A hand latch pulls a drone's tank module up against its flight platform, and this piece links handle and module. Measure from the handle's 10 mm shaft, y outward and z up, both tilted 4° so that y rises outward. With the handle shut, an 8 mm pin in it sits at y = 4.4, z = 23.6 mm, and the module's 10 mm bar lies across at y = −4.9, z = −79.2 mm. The bar is welded on and may sit a millimetre or so off. The pin is a slotted spring pin: it is pressed into the piece and turns in 8.1 mm holes in the handle. There the piece hangs in a slot 5.8 mm wide at its narrowest. Turning the handle 53° must first lower it and then swing it clear of the bar. It carries 1.2 kN at full thrust, must not shake open, and gets wet with chemicals. The yearly number is 10,000.

The shut pin lies 7° past the line from bar to shaft, so the load tries to turn the handle further shut. Something must stop it there. I run the shank past the body side of the shaft, and its edge comes to rest on the shaft.

That detour puts the shank about 15 mm off the line of pull. At 16 × 5 mm it sees 1,200 N × 15 mm / 213 mm³ = 85 MPa in bending and 15 MPa in tension, well within 304 stainless. The whole outline is flat, so it is pierced and blanked from 5 mm sheet.

The toe's pocket is 3 mm longer than the bar, for the weld's scatter. Its floor slopes 6° and leads the bar toward the shank, and a 1 mm lip keeps it in. Opening lowers the hook past that lip. A nose beside the eye then meets the handle, which swings the hook clear.

The model, in build123d:

```python
"""Hook. The sketch's x and y are the handle's y and z, measured from its shaft. The handle draws the hook up, which squeezes rubber
buffers between module and platform, and past centre, until the shank lies on the shaft; so the load holds it shut, with the staple
(the module's welded bar) in the toe's pocket. Opening lowers it; then its nose meets the handle,
which swings it clear."""

from collections import namedtuple
from math import radians, sqrt, tan
from build123d import *

def rise(run, angle):
    return run * tan(radians(angle))


def swung(spot, about, angle):
    """A point of the plane, turned about another."""
    return tuple((Pos(*about) * Rot(0, 0, angle) * Pos(spot[0] - about[0], spot[1] - about[1])).position)[:2]


DIHEDRAL = 4
TUB_HALF = 100
TUB_MID = 505
CLAMP_OFF = 16
SHAFT_Y, SHAFT_Z, SHAFT_D = 62, 49, 10
HANDLE_HALF = 66
HANDLE_DEEP = 22
HANDLE_LUG = 9
HOOK_THICK = 5
HOOK_WIDE = 16
HOOK_EYE = 10.2
HOOK_LIP = 1
HOOK_CRANK = 24
HOOK_PAST = 7
HOOK_SWING = 28
HOOK_PIN_D = 8
HOOK_SEAT, HOOK_SEAT_SLOPE = 3, 6  # The pocket's floor takes up the welded staple's scatter, and leads it to the shank
STAPLE_D = 10
STAPLE_HIGH = 30
RAIL_SIDE = 20
RAIL_Y = 175
RAIL_Z = 440
SIDES = [Rot(0, 0, turn) * Pos(0, TUB_HALF, TUB_MID) * Rot(DIHEDRAL, 0, 0) * Pos(0, CLAMP_OFF, 0) for turn in (0, 180)]
HANDLES = [side * Pos(0, SHAFT_Y, SHAFT_Z) for side in SIDES]
RAIL_TOP = RAIL_Z + RAIL_SIDE / 2
CUT = Mode.SUBTRACT


def disc(d, at=(0, 0)):
    with BuildSketch() as sketch:
        with Locations(at):
            Circle(d / 2)
    return sketch.sketch


def tile(length, width, corner=0, at=(0, 0), turn=0):
    with BuildSketch() as sketch:
        with Locations(at):
            if corner:
                RectangleRounded(length, width, corner, rotation=turn)
            else:
                Rectangle(length, width, rotation=turn)
    return sketch.sketch


def figure(points, corner=0):
    clockwise = sum(a[0] * b[1] - a[1] * b[0] for a, b in zip(points, [*points[1:], points[0]])) < 0
    with BuildSketch() as sketch:
        Polygon(*(points[::-1] if clockwise else points), align=None)
        if corner:
            fillet(sketch.vertices(), corner)
    return sketch.sketch


def belt(*rounds):
    """The outline round circles (x, y, r), listed anticlockwise."""
    ends = []
    for (xa, ya, ra), (xb, yb, rb) in zip(rounds, [*rounds[1:], rounds[0]]):
        along = Vector(xb - xa, yb - ya)
        lean, way = (ra - rb) / along.length, along.normalized()
        out = way * lean + Vector(way.Y, -way.X) * sqrt(1 - lean * lean)
        ends.append((Vector(xa, ya) + out * ra, Vector(xb, yb) + out * rb))
    with BuildSketch() as sketch:
        with BuildLine():
            for (start, end), (onward, _) in zip(ends, [*ends[1:], ends[0]]):
                Line(start, end)
                TangentArc(end, onward, tangent=end - start)
        make_face()
    return sketch.sketch


STAPLE_BAR = tuple((HANDLES[0].inverse() * Pos(0, RAIL_Y, RAIL_TOP + STAPLE_HIGH)).position)[1:]
HOOK_PIN_AT = swung(tuple(Vector(STAPLE_BAR).normalized() * -HOOK_CRANK), (0, 0), -HOOK_PAST)  # Past the line from the staple through the shaft
Pin = namedtuple("Pin", "d play grip groove clip thick")
HANDLE_SHAFT = Pin(SHAFT_D, 0.15, 2 * (HANDLE_HALF + 0.5 + HANDLE_LUG) + 0.4, 8, 16, 1)

(y, z), r, shank, play = STAPLE_BAR, STAPLE_D / 2, (HANDLE_SHAFT.play - SHAFT_D) / 2, 0.25
far = (y - HOOK_SEAT, z - play + rise(HOOK_SEAT, HOOK_SEAT_SLOPE))
inner, back, toe, lip, face = shank - HOOK_WIDE, y + r + HOOK_WIDE, far[0] - r - 2, far[1] - r + HOOK_LIP, HANDLE_DEEP / 2
nose = [swung(spot, HOOK_PIN_AT, HOOK_SWING) for spot in ((face, 22), (face, 8), (face + 6, 8), (face + 6, 16), (face + 3, 24))]
with BuildPart() as hook:
    with BuildSketch():
        add(figure([(HOOK_PIN_AT[0] - 3, HOOK_PIN_AT[1] + 9), (inner, 14), (inner, -14), (y + r, z + 20), (y + r, lip), (toe, lip),
                    (toe, z - r - 6), (y, z - r - 14), (back - 5, z - r - 14), (back, z - r - 5), (back, z + 22), (shank, -10), (shank, 10),
                    (HOOK_PIN_AT[0] + 4, HOOK_PIN_AT[1] - 5)], 1.2))
        add([disc(2 * HOOK_EYE, HOOK_PIN_AT), figure(nose, 1.2), tile(r + 1, r, 0, (y + (r + 1) / 2, z - r / 2 - play))])
        add([belt((y, z - play, r), (*far, r)), disc(HOOK_PIN_D, HOOK_PIN_AT)], mode=CUT)
    extrude(amount=HOOK_THICK)

result = hook.part
```
